Two of these cross at right angles in a wooden box and keep four glass bottles apart. The box is 191 mm square inside. The bottles are 88 mm square and need 1 to 2 mm of room a side, after 1 mm of felt on every face; their shoulders begin 133 mm above the floor. At the middle of each wall is an upright housing, 5.2 mm wide and 3 mm deep, with round ends at 3.5 and 116.5 mm above the floor. Both dividers stand on the floor. A full bottle weighs 1.5 kg, and two may lie against one divider if the box is laid on its side. The yearly need is 400.

With 5 mm mahogany, each cell is 93 mm wide, which leaves about 1.4 mm a side inside the felt and its glue. The height is 120 mm, so it separates the glass along its straight sides and stops below the shoulders.

The piece is routed flat from planed board. A tenon 104 mm high enters each housing by 2.9 mm. Above and below it, 8 mm shoulders cover the housing's round ends. The tenon's inner corners keep the cutter's 1.6 mm radius, and the longer housing leaves room for it.

A slot 5.2 mm wide from one edge lets two equal pieces cross, one of them turned over. It runs 2.6 mm past mid-height, so that its round end clears the other piece. Beside it 57.4 mm of wood remains. Two bottles, 30 N at mid-span, bend that to 30 x 191 / 4 over 57.4 x 5² / 6, about 6 MPa.

CAD program (CadQuery, mm):

```python
"""Divider, drawn lying flat: x along its length, y along its height, with the origin at mid-height, 60 mm above the box's floor."""

import cadquery as cq

WIDTH = 220
VENEER = 1.5
WALL = 13
DIVIDER_T, DIVIDER_H, HOUSING, SHOULDER = 5, 120, 3, 8
FIT = 0.1  # glue line
CORE = WIDTH - 2 * VENEER
INSIDE = CORE - 2 * WALL

tongues = cq.Workplane("XY").rect(INSIDE + 2 * (HOUSING - FIT), DIVIDER_H - 2 * SHOULDER).extrude(DIVIDER_T)

# halving slot
slot = (
    cq.Workplane("XY")
    .center(0, DIVIDER_H / 2)
    .slot2D(DIVIDER_H + DIVIDER_T + 2 * FIT, DIVIDER_T + 2 * FIT, 90)
    .extrude(DIVIDER_T)
)

divider = (
    cq.Workplane("XY")
    .rect(INSIDE - 2 * FIT, DIVIDER_H)
    .extrude(DIVIDER_T)
    .union(tongues)
    .edges("|Z")
    .filter(lambda e: abs(e.Center().x) < INSIDE / 2 and abs(e.Center().y) < DIVIDER_H / 2 - 1)
    .fillet(1.6)
    .cut(slot)
)

result = divider
```
